We need the plate that carries a potted diode module and passes its heat to an earthed heat sink.

- **Sink:** greased and flat, with two M5 or M6 screws 80 mm apart. Take the midpoint between them as datum.
- **Circuit:** an alumina tile with a copper backing foil, 50 x 16 mm, is soldered on top, centred 4.8 mm to the left on the line of the screws. 124 W enters through about 14 x 14 mm of it.
- **Case:** its recess, 92 x 23.2 mm with 1.5 mm corner radii and centred on the datum, is glued round the plate. A metal bush, 8.4 mm across, stands on the plate round each screw and presses with 3 kN.

Soldering the tile on is expected to pull the plate hollow by about 0.27 mm between the screws. The finished face must sit flat on the sink. Weight limit: 70 g. Quantity: 100,000 a year.

Heat has to spread from a small patch, so the plate is copper ETP. At 3 mm thick it weighs about 54 g; 4 mm would weigh 72 g and break the limit.

The outline is 91.6 x 22.8 mm, which leaves 0.2 mm for glue all round in the recess. Its corners have a radius of 1.5 mm. The two holes are 6.3 mm, to pass an M6 screw, and stay plain: the bushes only stand on the plate.

It is pierced and blanked from strip, which rounds the lower edge by about 0.3 mm. The press then coins it convex toward the sink, to a radius of 3,000 mm. That gives 80² / (8 x 3,000) = 0.27 mm between the holes, equal and opposite to the expected hollow. The shape drawn is the flat one that soldering should leave. Nickel plating comes last.

CAD program (OpenSCAD, mm):

```openscad
// Baseplate.

$fn = 96;

mount_pitch = 80;
mount_d = 6.3;
mounts = [[-mount_pitch / 2, 0], [mount_pitch / 2, 0]];
base_l = 91.6;
base_w = 22.8;
base_r = 1.5;
die_roll = 0.3;
base_t = 3;
eps = 0.01;

// Upright corner post, rounded around its bottom edge
module corner() {
    rotate_extrude()
        polygon(concat(
            [[0, 0]],
            [for (a = [-90 : 7.5 : 0])
                [base_r - die_roll + die_roll * cos(a), die_roll + die_roll * sin(a)]],
            [[base_r, base_t], [0, base_t]]
        ));
}

module baseplate() {
    difference() {
        hull()
            for (x = [-1, 1], y = [-1, 1])
                translate([x * (base_l / 2 - base_r), y * (base_w / 2 - base_r), 0])
                    corner();
        for (p = mounts)
            translate([p[0], p[1], -eps])
                cylinder(d = mount_d, h = base_t + 2 * eps);
    }
}

baseplate();
```
